An outdoor generator has removable end panels. Each closes against two stops on a folded flange of the rear wall. Design that stop.

- The panel must come to rest 8 to 9 mm in front of the flange, pushed home by hand with up to 100 N.
- The flange is 1.9 mm aluminium. An M5 clinch nut, 2 mm deep, sits behind it at each place.
- Each nut's centre lies 13 mm from the flange's free edge and 16 mm from the start of its bend.
- Rain and engine warmth reach the stop.
- We need 80,000 a year, four for each generator.

The stop is a small round spacer with a screw through it. At 80,000 a year I injection mould it in PA6, which can't rust.

It is 17 mm across at its foot, so it lies wholly on the flat of the flange, and 8 mm high. An M5 x 12 pan-head screw bears on a 5 mm floor, in a recess 11 mm wide and 3 mm deep. Floor, flange and nut take 5 + 1.9 + 2 = 8.9 mm of the screw.

The head is 3.7 mm high, so it stands 0.7 mm proud and meets the panel first, at 8.7 mm. That is within the range asked, but a head of 3 mm or less would leave the contact to the nylon.

A ring groove 3 mm deep in the foot leaves walls of about 2 mm there, where a solid foot would sink as it cools. All upright faces have draft.

The part in build123d (millimetres):

```python
"""Bumper."""

from math import radians, sin, tan
from build123d import *

BUMPER_H = 8
X, Y, Z = Vector(1, 0, 0), Vector(0, 1, 0), Vector(0, 0, 1)
CUT = Mode.SUBTRACT
FLOOR = Location()


def rounded(corners, radii, closed=True):
    """A wire through the corners, each rounded by its radius."""
    turns = []
    for i, (c, r) in enumerate(zip(corners, radii)):
        if not r:
            turns.append((c, None, c))
            continue
        u, v = (corners[i - 1] - c).normalized(), (corners[(i + 1) % len(corners)] - c).normalized()
        half = radians(u.get_angle(v)) / 2
        turns.append((c + u * (r / tan(half)), c + (u + v).normalized() * (r / sin(half) - r), c + v * (r / tan(half))))
    edges = []
    for i, (start, middle, end) in enumerate(turns):
        if middle is not None:
            edges.append(Edge.make_three_point_arc(start, middle, end))
        onward = turns[(i + 1) % len(turns)][0]
        if (closed or i + 1 < len(turns)) and (onward - end).length > 1e-6:
            edges.append(Edge.make_line(end, onward))
    return Wire(edges)


def outline(points, r=0):
    """A sketch through (u, v) or (u, v, radius)."""
    if sum(a[0] * b[1] - a[1] * b[0] for a, b in zip(points, [*points[1:], points[0]])) < 0:
        points = points[::-1]
    return Face(rounded([Vector(p[0], p[1]) for p in points], [p[2] if len(p) > 2 else r for p in points]))


def turned(profile, axis=Z, mode=Mode.ADD, frame=FLOOR):
    """Revolves a sketch, or points, of (place on the axis, radius)."""
    plane = Plane(origin=(0, 0, 0), x_dir=axis, z_dir=Y if axis is not Y else X).location
    sketch = outline(profile) if isinstance(profile, list) else profile
    return revolve(frame * plane * sketch, Axis((0, 0, 0), axis).located(frame), mode=mode)


floor = BUMPER_H - 3
with BuildPart() as bumper:
    turned([(0, 2.85), (floor, 2.75), (floor, 5.5, 0.6), (BUMPER_H, 5.6), (BUMPER_H, 8.3, 1), (0, 8.5)])
    turned([(0, 4.6), (3, 4.7, 0.5), (3, 6.4, 0.5), (0, 6.5)], mode=CUT)

result = bumper.part
```
